Two of these hang under each corner of a moving deck and hold the cross pin of a ball joint between them.

Datum: the ball's centre; distances along the pin, across it, and up.

- Pin: 20 mm. A spacer 30 mm across ends 32 along the pin; the lug's inner face bears on it. Outside, a washer of 44 mm is tightened against the lug.
- The deck's underside is 37 up. Two M12 bolts come down from it, 42 along the pin and 48 to either side.
- The joint's 33 mm shank leans up to 23 degrees toward the lug. It then reaches 32 along the pin at 33 below the ball, and the rim of its nut 35.5 at 35 below. Neither may touch.
- The pair carries 20 kN across the pin, and 7 kN along it.
- Indoors, 240 a year.

The leaning shank sets the shape. The lug ends 33 mm below the ball, so the nut's rim passes beneath it. Its inner face is bevelled from a radius of 28.5 mm outward, 8 deep at 45 degrees. At the lowest point this cuts the face back 4.5 mm, where the shank would otherwise touch.

I cut it from 20 mm S355 by laser and then mill the seat and bevel; a laser edge is too rough to carry a tight joint. The bore is reamed to 20 mm, parallel to that seat. It bears about 26 MPa, half the joint's load over 20 x 19 mm. A small lead at its mouth guides the pin in.

If one lug had to take all 7 kN along the pin, it would tip over its foot with 7 × 37 = 260 N m. The bolts sit 10 mm from the edge and would share 26 kN. The ears are 26 mm thick and 126 across, so the bolts stand clear of the washer.

The model, in CadQuery:

```python
"""Joint lug. The origin is on the pin's axis in the outer face, 52 from the ball's centre; z runs toward the ball, and y up."""

import cadquery as cq

LUG_T = 20
LUG_UP = 37
LUG_DOWN = 33
LUG_HALF = 63
LUG_EAR = 26
LUG_BOLT_X = 48
LUG_HOLE = 13
LUG_LEAD = 1
LUG_BEVEL_R, LUG_BEVEL, LUG_BEVEL_ARC = 28.5, 8, 154  # on the face toward the ball; it clears the rod end's shank in the steepest tilt
CROSS_PIN_D = 20

ear = LUG_UP - LUG_EAR
half = [(LUG_HALF, LUG_UP), (LUG_HALF, ear), (31, ear), (21, -LUG_DOWN)]

lug = (
    cq.Workplane("XY")
    .polyline(half + [(-x, y) for x, y in reversed(half)])
    .close()
    .extrude(LUG_T)
)

# Rounded foot, ear tips and inner corners under the ears
lug = lug.edges("|Z").edges("<Y").fillet(14)
lug = lug.edges("|Z").edges("<X or >X").edges("<Y").fillet(2)
lug = (
    lug.edges("|Z")
    .edges(cq.selectors.BoxSelector((-32, ear - 1, 0), (32, ear + 1, LUG_T)))
    .fillet(3)
)

# Cross pin hole with its lead, and the bolt holes down through the ears
lug = (
    lug.faces(">Z")
    .workplane(origin=(0, 0, 0))
    .cskHole(CROSS_PIN_D, CROSS_PIN_D + 2 * LUG_LEAD, 90)
    .faces(">Y")
    .workplane(origin=(0, 0, LUG_T / 2))
    .pushPoints([(LUG_BOLT_X, 0), (-LUG_BOLT_X, 0)])
    .hole(LUG_HOLE)
)

bevel = (
    cq.Workplane("XZ")
    .polyline([
        (LUG_BEVEL_R, LUG_T),
        (LUG_BEVEL_R + LUG_BEVEL, LUG_T - LUG_BEVEL),
        (LUG_BEVEL_R + LUG_BEVEL, LUG_T),
    ])
    .close()
    .revolve(LUG_BEVEL_ARC, (0, 0, 0), (0, 1, 0))
    .rotate((0, 0, 0), (0, 0, 1), 270 - LUG_BEVEL_ARC / 2)
)

result = lug.cut(bevel)
```
